At the far end of a gantry's travel, a moving aluminium beam comes to rest against two fixed pins, one on each side. Each pin stands on the flat face of an aluminium end cap, in a reamed hole of 2.00 mm that is 6.5 mm deep and opens to 2.6 mm at its mouth. The hole's axis lies 3 mm from the cap's side face, and the pin may not reach past that face. The beam must stop 13.5 mm from the cap. It arrives slowly, for homing, and the stalled motors can then push with 165 N along the pin. The pin is exposed to room air and must stay in place without service. We need 1,600 a year.

The push runs straight along the pin, so the joint to the soft cap matters more than the pin's strength. A plain 4 mm pin pressed into the cap would leave a 1 mm wall beside it. I turn a 4 mm body with a thinner shank instead, which keeps 2 mm of wall.

The shank measures 2.02 mm, a 0.02 mm press fit, and is 6 mm long, so it ends 0.5 mm short of the reamed depth. The shoulder therefore always seats first and carries the load: 165 N on the ring between 2.6 and 4 mm is 23 MPa on the aluminium. The body stands 13.5 mm proud. A 0.4 mm bevel leaves a 3.2 mm stop face, which presses on the beam with 21 MPa.

Stainless 303 turns well and needs no coating. The body is turned and parted off first, then held short for the shank and shoulder.

The part in build123d (millimetres):

```python
"""Far stop pin. It is pressed in until its shoulder lies on the end cap, which then takes the crossbeam's push."""

from build123d import *

STROKE_X = 300
RESERVE = 2  # from each end of the rated stroke, where the controller halts, to the hard stop that serves for homing
TRAVEL_X = STROKE_X + 2 * RESERVE
LENGTH = STROKE_X + 133
BEAM_X = 75.5  # middle of the crossbeam, homed against its stops at the motor end
LEAD = 0.3
PIN_PRESS = 0.02
CAP_L = 20
STOP_D = 4
STOP_BEVEL = 0.4
STOP_SHANK_D = 2
STOP_SHANK_L = 6
TONGUE_W = 40


class Turned(BasePartObject):
    """A round body about z, from its half section as (diameter, z) points."""

    def __init__(self, points, mode=Mode.ADD):
        section = Face(Wire.make_polygon([(d / 2, 0, z) for d, z in points]))
        super().__init__(Solid.revolve(section, 360, Axis.Z), mode=mode)


FAR_STOP_OUT = LENGTH - CAP_L - BEAM_X - TRAVEL_X - TONGUE_W / 2


def far_stop_profile():
    """Half section as (diameter, z), from the shank's tip over the shoulder at z = 0 to the stop face."""
    shank = STOP_SHANK_D + PIN_PRESS
    return [(shank - 2 * LEAD, -STOP_SHANK_L), (shank, LEAD - STOP_SHANK_L), (shank, 0), (STOP_D, 0), (STOP_D, FAR_STOP_OUT - STOP_BEVEL), (STOP_D - 2 * STOP_BEVEL, FAR_STOP_OUT)]


profile = far_stop_profile()
with BuildPart() as pin:
    Turned([(0, -STOP_SHANK_L), *profile, (0, FAR_STOP_OUT)])

result = pin.part
```
